A prosthetic thumb swings across the palm on one fixed shaft. Heights count from the shaft's lower end, at the wrist.

- The shaft is held in nylon seats, reamed to 2.9 mm, at 0 to 4.7 mm and 32.3 to 37.3 mm.
- Between them turns the thumb's root: a bronze wheel with a 3 mm bore at 4.8 to 9.8 mm, and a plain bush of 3.03 mm bore at 27 to 32 mm.
- Motion: 90° back and forth, slowly, many times a day.
- Worst load: a push on the thumb reaches the shaft as 180 N at the bush and 135 N the opposite way at the wheel.
- It is pushed in from the wrist end and must stay put. A technician must be able to draw it out again from that end, where the seat leaves nothing to grip.
- Sweat and damp reach it.
- One per hand, 150 a year.

Bending just below the upper seat settles the material. The seat reacts with about 130 N, 5.1 mm from the middle of the bush, so the stress is 130 x 5.1 / 2.55 = 260 MPa. Stainless 420, bought as quenched and tempered bar, carries that and tolerates damp and some sweat.

- The diameter is 2.96 mm, which runs in the wheel's 3 mm bore and in the bush, and is a press fit of 0.06 mm in the seats.
- At 37 mm the shaft fills both seats and ends 0.3 mm short of the upper seat's top.
- It is sawn from bar and ground, so one plain cylinder serves seats, wheel and bush.
- The lower end is knurled over 3 mm to hold in the nylon. Inside it has an M1.6 thread, 2.8 mm deep, so that a screw can pull the shaft out.
- Chamfers of 0.3 mm lead it through the bores.

The part in CadQuery (millimetres):

```python
"""Thumb shaft. Its lower end is tapped for a puller, and knurled over 3 mm; the knurl is not modelled."""

import math
import cadquery as cq

PIN_D = 3
PIN_PLAY = 0.04
SWING_SHAFT_LENGTH = 37
PULLER_THREAD = 1.6
PULLER_TAPPED = 2.8
PULLER_DRILLED = 3.6


def drill_point(d, angle=118):
    return d / 2 / math.tan(math.radians(angle / 2))


def drilled(d, mouth, floor):
    """A blind hole along z that ends in the drill's point."""
    tip = floor + math.copysign(drill_point(d), floor - mouth)
    return (
        cq.Workplane("XZ")
        .polyline([(0, mouth), (d / 2, mouth), (d / 2, floor), (0, tip)])
        .close()
        .revolve(360, (0, 0), (0, 1))
    )


shaft = (
    cq.Workplane("XY")
    .circle((PIN_D - PIN_PLAY) / 2)
    .extrude(SWING_SHAFT_LENGTH)
    .edges("%CIRCLE")
    .chamfer(0.3)
    .cut(drilled(PULLER_THREAD - 0.35, 0, PULLER_DRILLED))
    .cut(cq.Workplane("XY").circle(PULLER_THREAD / 2).extrude(PULLER_TAPPED))
)

result = shaft
```
